- Protects a dumper's controller and its plugs from stones and water that fall between skip and bulkhead.
- Datum: the controller's centre on the bulkhead's front face, which leans back 13.5 degrees.
- Controller: 240 mm across, 130 mm high, 48 mm deep. Cables reach both ends through 50 mm openings, 170 mm either side.
- The bulkhead has 6.6 mm holes 324 mm either side, 75 mm above and below.
- The skip's back wall is at least 110 mm in front of the bulkhead.
- Water must drain out, and heat must escape.
- Removable for service. 150 a year.

What falls here comes from above and in front, so those faces are closed and the bottom stays open. Water runs out there, and air can move in and out.

The cover is one sheet of 2 mm S235, laser-cut and folded. Its face is 620 x 210 mm, with a wall at each end and a roof along the upper edge. It covers the controller and both cable openings. At 62 mm deep outside it leaves 12 mm over the controller, and almost 50 mm to the skip.

Each end wall turns out into a 26 mm foot, with two holes for M6 bolts. The roof stops 1 mm short of the bulkhead, so that only the feet touch and the cover sits flat. It also ends 5 mm short of each side, which keeps the folds apart. The corners need no welding.

The bulkhead leans back, so the roof slopes 13.5 degrees down towards it, and an open 1 mm gap would let water run onto the controller and its plugs. A bead of neutral-cure silicone keeps it out, laid once the cover is bolted on: along the bulkhead from foot to foot, 624 mm, and along the 3 mm slot at each end of the roof. Water on the roof then runs off past its ends. The bead is cut for service and laid anew afterwards.

The bead also shuts the top to warm air, so heat must leave mainly through the metal. The cover has 0.19 m² of sheet, which at about 5 W/m²K passes 1 W per degree. A controller that loses 10 W would warm the air inside by some 10 degrees, or less, as it is also bolted to the bulkhead. Its true loss and the highest temperature it may work in must be read from its data sheet before the cover is made.

CAD program (OpenSCAD, mm):

```openscad
/* Controller cover. The origin is the brief's datum; Y points down the bulkhead, so the roof is at -Y, and Z points out from its front face. */

$fn = 96;
eps = 0.1;

SIDES = [-1, 1];
CLEAR_6 = 6.6;  // clearance hole

GUARD_BOX = [620, 210, 62];
GUARD_BOX_SCREWS = grid(GUARD_BOX[0] + 28, 150);

w = GUARD_BOX[0] / 2;
h = GUARD_BOX[1] / 2;
deep = GUARD_BOX[2];

t = 2;                // sheet thickness
radius = t;           // inside of the bends
outer = radius + t;   // outside of the bends
foot = 26;
foot_corner = 5;
roof_gap = 5;
roof_end = 1;

function grid(length, width) =
    [for (i = SIDES, j = SIDES) [i * length / 2, j * width / 2]];

function arc(centre, r, from, to, steps = $fn / 4) =
    [for (k = [0 : steps])
        let (a = from + (to - from) * k / steps)
        centre + r * [cos(a), sin(a)]];

// Half of the front, with a wall and its foot, in X and Z
module wall_section() {
    top = [w - outer, deep - outer];
    bottom = [w + radius, outer];
    polygon(concat(
        [[-1, deep]],
        arc(top, outer, 90, 0),
        arc(bottom, radius, 180, 270),
        [[w + foot, t], [w + foot, 0]],
        arc(bottom, outer, 270, 180),
        arc(top, radius, 0, 90),
        [[-1, deep - t]]
    ));
}

// The roof and its bend, in Y and Z, running into the front
module roof_section() {
    bend = [outer - h, deep - outer];
    polygon(concat(
        [[outer - h + 1, deep]],
        arc(bend, outer, 90, 180),
        [[-h, roof_end], [t - h, roof_end]],
        arc(bend, radius, 180, 90),
        [[outer - h + 1, deep - t]]
    ));
}

module foot_corner_cut() {
    translate([w + foot - foot_corner, h - foot_corner, -eps])
        linear_extrude(t + 2 * eps)
            difference() {
                square(foot_corner + eps);
                circle(foot_corner);
            }
}

module front_walls_and_feet() {
    difference() {
        rotate([90, 0, 0])
            linear_extrude(2 * h, center = true)
                union() {
                    wall_section();
                    mirror([1, 0]) wall_section();
                }

        // the front and its wall bends stop at the roof bend
        translate([-w - eps, -h - eps, deep - outer])
            cube([2 * (w + eps), outer + eps, outer + eps]);

        for (i = [0, 1], j = [0, 1])
            mirror([i, 0, 0]) mirror([0, j, 0]) foot_corner_cut();

        for (p = GUARD_BOX_SCREWS)
            translate([p[0], p[1], -eps])
                cylinder(d = CLEAR_6, h = t + 2 * eps);
    }
}

// silicone seals its gaps once the cover is bolted on
module roof() {
    rotate([90, 0, 90])
        linear_extrude(2 * (w - roof_gap), center = true)
            roof_section();
}

union() {
    front_walls_and_feet();
    roof();
}
```
